The petrol engine at a drone's tail needs a removable cover in two halves; this is the port half. In mm, x is from the centre plane, y aft, z above the floor.

- It continues a fuselage about 362 wide, z 279 to 703, at y = 533, and narrows to 232 wide, z 358 to 618, at y = 815.
- M4 threads: y 546 at z 400, 565 and 645; on top at x 13, y 780; underneath at x 8, y 780.
- A cooling duct sticks out sideways over y 577 to 735, z 434 to 536.
- A 40 mm intake neck rises through x 0, y 693, z 678, leaning 22 degrees aft.
- A beacon with a 2.5 mm lead sits on top at x 70, y 715.
- The propeller's shaft and the cooling air leave at the rear.
- The engine shakes by up to 5 mm. Assume 150 °C.
- It comes off sideways. 30 a year.

Heat picks the material. Polycarbonate softens at about 145 °C, so I form this half from PPSU, which stays stiff well above 150 °C. The mean wall is 1.5 mm.

The split on the centre plane leaves an open half shell that releases from its mould sideways and comes off the engine the same way. Its edge stops 0.3 mm short of the plane, for a gap of 0.6 mm between two such halves.

The side opening is 177 x 124 mm with 14 mm corners. It clears the duct by 8 mm or more, least at the rounded front corners, so the engine can shake by 5 mm without touching. The intake passes a 56 mm hole centred on the split, of which this half has one side. That leaves 8 mm round the neck. A 50 mm hole would leave 5 mm, just the stated movement, and the screws' play in their holes can take 0.25 mm of it, so the neck could strike the edge. At 56 mm, 2.75 mm remains after both. I ask the starboard half's designer for the same 56 mm hole. I would still check it at idle, when the engine moves most.

The rear is left fully open at y = 815 for shaft and hot air. Five 4.5 mm holes take the screws and a 6 mm hole the beacon's lead.

The model, in CadQuery:

```python
"""Port cowl."""

import math
import cadquery as cq

WALL = 1.5
BOND = 0.1
GAP = 0.6
MID = 605
HULL = [(-648, 5, 600, 610, MID, 2), (-645, 30, 586, 640, MID, 2), (-635, 58, 566, 668, MID, 2), (-615, 85, 534, 690, MID, 2),
        (-580, 108, 472, 703, MID, 2.1), (-530, 124, 380, 711, MID, 2.2), (-460, 141, 308, 716, MID, 2.2), (-380, 159, 272, 719, MID, 2.2),
        (-290, 176, 250, 722, MID, 2.4), (-200, 185, 243, 724, MID, 2.6), (-60, 185, 243, 724, MID, 2.6), (340, 185, 243, 724, MID, 2.6),
        (400, 185, 250, 721, MID, 2.6), (470, 185, 263, 713, MID, 2.6), (550, 180, 284, 700, MID, 2.6), (650, 167, 314, 679, 575, 2.7),
        (740, 146, 334, 651, 540, 2.8), (815, 116, 358, 618, 510, 2.8), (850, 98, 374, 598, 495, 2.8)]
CROWN_FULLNESS = 2.3
SIDE_DRAFT, CROWN_DRAFT = 3, 1.5
BACK_END = 533
COWL_END = 815
HEAD_OPENING = (568, 745, 62)
COVER_EDGE = 13
COWL_SCREWS = (400, 565, 645)
TONGUE_Y = 780
TIE_SCREW = 8
CRANK_Z = 485
INTAKE_Y, INTAKE_Z, INTAKE_LEAN, INTAKE_HOLE = 693, 678, 22, 56
BEACON = (70, 715)
CLEAR = {3: 3.4, 4: 4.5, 5: 5.5, 6: 6.6, 8: 9, 12: 12.5}
UP = (0, 0, 1)
DOWN = (0, 0, -1)
PORT = (1, 0, 0)


def sin(a):
    return math.sin(math.radians(a))


def cos(a):
    return math.cos(math.radians(a))


def tan(a):
    return math.tan(math.radians(a))


def faired(rows, count):
    """Rows at even steps, on curves that pass through the given ones and never overshoot them."""
    steps = [math.hypot(b[0] - a[0], max(abs(v - u) for u, v in zip(a[1:], b[1:]))) for a, b in zip(rows, rows[1:])]
    rates = [[(v - u) / h for u, v in zip(a, b)] for a, b, h in zip(rows, rows[1:], steps)]
    slopes = [rates[0], *([2 * p * q / (p + q) if p * q > 0 else 0 for p, q in zip(a, b)] for a, b in zip(rates, rates[1:])), rates[-1]]
    out = []
    for i in range(count):
        s, k = i * sum(steps) / (count - 1), 0
        while k < len(steps) - 1 and s > steps[k]:
            s, k = s - steps[k], k + 1
        t, h = s / steps[k], steps[k]
        out.append([(1 + 2 * t) * (1 - t) ** 2 * a + t * (1 - t) ** 2 * h * p + t * t * (3 - 2 * t) * b + t * t * (t - 1) * h * q
                    for a, b, p, q in zip(rows[k], rows[k + 1], slopes[k], slopes[k + 1])])
    return out


def quarter(half, high, fullness, draft, count=12):
    """Even points on a quarter of a fuselage section, from its widest line to the centre line."""
    fine = [(half, 0)]
    for k in range(1, 400):
        c, s = cos(k * 90 / 400) ** (2 / fullness), sin(k * 90 / 400) ** (2 / fullness)
        fine.append(((half - tan(draft) * high * s) * c, (high - tan(CROWN_DRAFT) * half * c) * s))
    fine.append((0, high))
    run = [0]
    for a, b in zip(fine, fine[1:]):
        run.append(run[-1] + math.dist(a, b))
    out, i = [fine[0]], 0
    for k in range(1, count):
        s = run[-1] * k / count
        while run[i + 1] <= s:
            i += 1
        t = (s - run[i]) / (run[i + 1] - run[i])
        out.append(tuple(a + (b - a) * t for a, b in zip(fine[i], fine[i + 1])))
    return [*out, fine[-1]]


def inset(grid, depth):
    """Rings of points, moved inward square to the surface that they span."""
    out = []
    for i, ring in enumerate(grid):
        before, after, moved = grid[max(i - 1, 0)], grid[min(i + 1, len(grid) - 1)], []
        for j, p in enumerate(ring):
            across = (ring[(j + 1) % len(ring)] - p).normalized() + (p - ring[j - 1]).normalized()
            moved.append(p + (after[j] - before[j]).cross(across).normalized() * depth)
        out.append(moved)
    return out


def hull(depth=0):
    """The fuselage's body, depth inside its outer face."""
    grid = []
    for y, half, keel, crown, mid, fullness in faired(HULL, 56):
        side = [(x, mid + z) for x, z in quarter(half, crown - mid, CROWN_FULLNESS, SIDE_DRAFT)][::-1] + [(x, mid - z) for x, z in quarter(half, mid - keel, fullness, 0)][1:]
        grid.append([cq.Vector(x, y, z) for x, z in side] + [cq.Vector(-x, y, z) for x, z in side[-2:0:-1]])
    grid = inset(grid, depth)
    for k in (0, -1):
        grid[k] = [cq.Vector(p.x, HULL[k][0] + depth, p.z) for p in grid[k]]
    n = len(grid[0]) // 4
    sections = []
    for ring in grid:
        loop = ring + ring[:1]
        sections.append(cq.Wire.assembleEdges(
            [cq.Edge.makeSpline(loop[k * n:(k + 1) * n + 1], parameters=list(range(n + 1))) for k in range(4)]))
    return cq.Solid.makeLoft(sections)


body = hull()


def on_skin(start, along):
    """The point where a line from inside meets the fuselage's outer face, and the direction out of it."""
    start, along = cq.Vector(start), cq.Vector(along)
    inside = cq.Edge.makeLine(start, start + along * 500).intersect(body)
    spot = max((v.Center() for v in inside.Vertices()), key=lambda p: (p - start).dot(along))
    vertex = cq.Vertex.makeVertex(*spot.toTuple())
    normal = min(body.Faces(), key=lambda f: f.distance(vertex)).normalAt(spot)
    return spot, normal * math.copysign(1, normal.dot(along))


def skin_hole(place, d):
    spot, normal = place
    return cq.Workplane(cq.Plane(origin=spot, normal=normal)).workplane(offset=2).circle(d / 2).extrude(-7)


def on_crown(y, x):
    return on_skin((x, y, MID - 50), UP)


def tie_place(x, depth=BOND):
    spot, normal = on_skin((GAP / 2, TONGUE_Y, CRANK_Z), DOWN)
    normal = cq.Vector(0, normal.y, normal.z).normalized()
    spot = spot - normal * depth
    return cq.Vector(x, spot.y, spot.z), normal


# The port half of the fuselage's shell, behind the back
cowl = (
    cq.Workplane(obj=body.cut(hull(WALL)))
    .intersect(
        cq.Workplane("XY")
        .box(300 - GAP / 2, COWL_END - BACK_END - GAP, 600, centered=False)
        .translate((GAP / 2, BACK_END + GAP, 200))
    )
)

# Head opening
front, end, half = HEAD_OPENING
cowl = cowl.cut(
    cq.Workplane("YZ", origin=(0, (front + end) / 2, CRANK_Z))
    .rect(end - front, 2 * half)
    .extrude(300)
    .edges("|X")
    .fillet(14)
)

# Cowl screws and tie screw
for z in COWL_SCREWS:
    cowl = cowl.cut(skin_hole(on_skin((0, BACK_END + COVER_EDGE, z), PORT), CLEAR[4]))
cowl = cowl.cut(skin_hole(tie_place(TIE_SCREW), CLEAR[4]))

# Intake
intake = cq.Plane(origin=(0, INTAKE_Y, INTAKE_Z), xDir=PORT, normal=(0, sin(INTAKE_LEAN), cos(INTAKE_LEAN)))
cowl = cowl.cut(cq.Workplane(intake).circle(INTAKE_HOLE / 2).extrude(-30))

# Beacon and tongue screw
cowl = cowl.cut(skin_hole(on_crown(BEACON[1], BEACON[0]), 6))
cowl = cowl.cut(skin_hole(on_crown(TONGUE_Y, COVER_EDGE), CLEAR[4]))

result = cowl
```
